A robot's upright column passes through a cut-out in its slide plate and must be braced to the plate on its near side. Another piece does the same on the far side.

Datum: the column's axis at the plate's top face; y across, negative on the near side. The column is an aluminium profile, 40 mm along x and 80 mm along y. Its near face, at y = -40, has a slot along its middle for M6 nuts. The plate is 12 mm thick and starts only at y = -45, because of the cut-out.

When the vertical axis overruns, the column tries to tip sideways, and this side sees 1.5 kN up or down. The joint must not creep under thousands of quick starts a day. 150 a year.

What fits is a plain block between two square faces: 52 mm wide, 20 mm thick and 110 mm high, sawn from 6061-T6 flat bar, drilled and tapped.

The cut-out sets the thickness. The block reaches from the column at y -40 to -60, so 15 mm of it stands on the plate. Two M6 screws come up from below at y -53, which leaves them 8 mm from the cut-out's edge.

The load enters at the column's face and leaves 13 mm further out, a moment of 1500 x 13 = 20 N m. Two M6 screws into the column's slot, at heights of 18 and 92 mm, take it with 270 N each; set close together they would see far more. The foot threads are 16 mm deep, ample for 750 N each in aluminium.

CAD program (build123d, mm):

```python
"""Slide cheek."""

from itertools import product as combinations
from build123d import *

UP = (0, 0, 1)
NEAR = (0, -1, 0)
ON_BASE = (Align.CENTER, Align.CENTER, Align.MIN)


def grid(*axes):
    """Every point that the x, y and z values give."""
    return list(combinations(*[a if isinstance(a, (list, tuple)) else [a] for a in axes]))


PITCH = {3: 0.5, 4: 0.7, 5: 0.8, 6: 1, 8: 1.25}
CLEAR = {3: 3.4, 4: 4.5, 5: 5.5, 6: 6.6, 8: 9}
PROFILE_H = 80
COLUMN_BOLTS = (18, 92)
CHEEK_T, CHEEK_X, CHEEK_H, CHEEK_SCREWS = 20, (-24, 28), 110, grid((-14, 17), -53, 0)


def facing(points, way, origin=(0, 0, 0), across=None):
    """Places at these points whose z axis points that way."""
    return [Plane(origin=Vector(origin) + Vector(p), x_dir=across, z_dir=way).location for p in points]


def slab(x, y, z, mode=Mode.ADD):
    with Locations((min(x), min(y), min(z))):
        Box(abs(x[1] - x[0]), abs(y[1] - y[0]), abs(z[1] - z[0]), align=(Align.MIN,) * 3, mode=mode)


def boss(points, way, d, length, mode=Mode.ADD):
    with Locations(*facing(points, way)):
        Cylinder(d / 2, length, align=ON_BASE, mode=mode)


def drill(points, way, d, depth):
    boss(points, way, d, depth, Mode.SUBTRACT)


def tap(points, way, d, depth, pitch=None):
    """A blind thread over its core hole."""
    pitch = pitch or PITCH[d]
    drill(points, way, d, depth)
    drill(points, way, round(d - pitch, 1), depth + 3 * pitch)


near = -PROFILE_H / 2
with BuildPart() as cheek:
    slab(CHEEK_X, (near - CHEEK_T, near), (0, CHEEK_H))
    drill(grid(0, near, COLUMN_BOLTS), NEAR, CLEAR[6], CHEEK_T)
    tap(CHEEK_SCREWS, UP, 6, 16)

result = cheek.part
```
